Each small robot arm uses two of these rods along its rear arm, one to drive the forearm and one to keep the gripper level, so 4,000 are needed a year. A rod joins two parallel pins 135 mm apart, each with a 4 mm shank that carries a flanged ball bearing, 8 mm outside and 3 mm wide with a 9.2 × 0.6 mm flange; on each pin there is 0.5 mm to the lever on one side of the bearing and 0.4 mm to the pin's head on the other. The driving rod has the harder job: it pulls 62 N with the arm stretched out and loaded, may see 360 N either way if the motor stalls with the arm folded, and at full stretch its centre line passes 21.5 mm from the axis of a 26 mm hub. With the arm folded, its centre line runs 11.1 mm above the line through the shoulder and elbow axes, over a web of the rear arm that rises 6.5 mm above that line.

Equal length matters most, because the rods form parallelograms with the arm. Both bearing seats are therefore bored in one set-up, after the outline has been laser-cut from 3 mm 6061-T6.

The thickness equals the bearing's width, and a step sinks the flange flush, so the gaps to lever and pin head stay free.

The eyes are 14 mm across and leave 3 mm of metal round each seat. Between them the rod narrows to 7 mm, which clears the hub by 5 mm and the web by 1 mm; the web therefore limits the width.

A stall that pushes is the worst case. The 7 × 3 mm bar buckles at π² × 69,000 × 15.75 / 135² = 590 N, against 360 N. In a pull of the same size the weakest section, beside a seat, sees 360 / 17 = 21 MPa. Large blends of 12 mm radius join bar and eyes. One rod serves both places.

CAD program (OpenSCAD, mm):

```openscad
// Rear rod.

$fn = 96;

REAR_LENGTH = 135;
LEAD_IN = 0.3;
SNUG = 0.01;  // off the seat of a small bearing, N7
PIVOT_BEARING = [4, 8, 3, 9.2, 0.6];  // MF84ZZ: bore, outside, width, flange, its thickness
ROD_EYE = 7;
ROD_WIDTH = 7;
ROD_THICK = 3;
eps = 0.01;

// Press seat of a flanged bearing, whose flange lies flush.
// Cuts down from z = 0.
module seat(bearing, depth) {
    d = bearing[1] - SNUG;
    step = bearing[3] + 0.2;
    sink = step + 2 * LEAD_IN;

    translate([0, 0, -depth - eps])
        cylinder(d = d, h = depth + 2 * eps);
    translate([0, 0, -bearing[4]])
        cylinder(d = step, h = bearing[4] + eps);
    translate([0, 0, -sink / 2])
        cylinder(r1 = 0, r2 = sink / 2 + eps, h = sink / 2 + eps);
}

module rod_holes(length) {
    for (x = [0, length])
        translate([x, 0, ROD_THICK])
            seat(PIVOT_BEARING, ROD_THICK);
}

module dog_bone(length, eye, width, blend) {
    offset(r = -blend)
        offset(delta = blend) {
            for (x = [0, length])
                translate([x, 0])
                    circle(eye);
            translate([0, -width / 2])
                square([length, width]);
        }
}

difference() {
    linear_extrude(ROD_THICK)
        dog_bone(REAR_LENGTH, ROD_EYE, ROD_WIDTH, 12);
    rod_holes(REAR_LENGTH);
}
```
